- Job: carry the right side of a 2.4 kg, one-unit rack box on the rack post, and let the box be set back at least 25 mm.
- Datum: box centre x = 0, ear's front face y = 0 (rearward positive), underside z = 0.
- Rack: M6 screws at x = 232.55, 31.75 apart about z = 21.8. The outer edge is at x = 241.3 by standard; the post begins at x = 225.
- Box: flat side at x = 217, with M4 threads at (y, z) = (25, 30) and (86, 17) in the normal position. The screws have heads 3.1 high on 0.8 washers, and must pass the post.
- Load: up to 12 N·m tipping the box forward about y = 0, with 75 N down there.
- Dry indoor cabinet.
- 4,000 a year.

The ear joins two planes at right angles, so one bend does it: 1.5 mm DC01 steel, laser-cut, folded, tumbled and powder coated. At this thickness the M4 heads end at x = 222.4, 2.6 mm inside the post.

Two slots 4.5 wide guide the M4 screws. They let the box go 28 mm back; the front slot ends the forward travel at 15 mm. Its end stays 4.7 mm from the bend, more than two thicknesses, so folding doesn't distort it.

At the screws' middle, y = 55, the moment is 12 + 75 x 0.055 = 16 N·m. Over their 62 mm spacing it puts about 260 N on each. Half of the 75 N adds to that at the front screw, which so takes about 295 N, held by clamping friction. Whether that holds on powder, and how far the front face flexes, is to be tested.

The rack slots are 10.5 x 7, which gives the M6 screws sideways room. Exposed corners have 3 mm radii. Behind y = 30 the leg steps down to z = 36.

CAD program (CadQuery, mm):

```python
"""Right ear."""

import cadquery as cq

WIDTH, HEIGHT = 482.6, 43.6
RACK_SLOT, RACK_SLOT_X, RACK_PITCH = (10.5, 7), 234, 31.75  # takes M6 screws 465.1 apart
EAR_T, EAR_CORNER = 1.5, 3
EAR_SHOULDER, EAR_LENGTH, EAR_LEG_TOP = 30, 125, 36
EAR_SLOT_W, SET_BACK = 4.5, 28
EAR_SCREWS = [(25, 30, 15), (86, 17, 19)]  # y, z, and the length of slot ahead of the screw
BODY_W = 434

inside = BODY_W / 2
ear = (
    cq.Workplane("XY")
    .moveTo(WIDTH / 2, 0)
    .lineTo(inside + 2 * EAR_T, 0)
    .tangentArcPoint((-2 * EAR_T, 2 * EAR_T))
    .lineTo(inside, EAR_LENGTH)
    .lineTo(inside + EAR_T, EAR_LENGTH)
    .lineTo(inside + EAR_T, 2 * EAR_T)
    .tangentArcPoint((EAR_T, -EAR_T))
    .lineTo(WIDTH / 2, EAR_T)
    .close()
    .extrude(HEIGHT)
)
ear = ear.cut(
    cq.Workplane("XY", origin=(inside, EAR_SHOULDER, EAR_LEG_TOP))
    .box(EAR_T, EAR_LENGTH, HEIGHT, centered=False)
)
leg_corners = ear.edges("|X").filter(lambda e: e.Center().y > EAR_SHOULDER - EAR_T)
ear = ear.edges("|Y and >X").add(leg_corners).fillet(EAR_CORNER)
ear = ear.cut(
    cq.Workplane("XZ", origin=(RACK_SLOT_X, 0, HEIGHT / 2))
    .rarray(1, RACK_PITCH, 1, 2)
    .slot2D(*RACK_SLOT)
    .extrude(-EAR_T)
)
# Slots for the depth setting
for y, z, ahead in EAR_SCREWS:
    ear = ear.cut(
        cq.Workplane("YZ", origin=(inside, 0, 0))
        .moveTo(y + (SET_BACK - ahead) / 2, z)
        .slot2D(ahead + SET_BACK + EAR_SLOT_W, EAR_SLOT_W)
        .extrude(EAR_T)
    )

result = ear
```
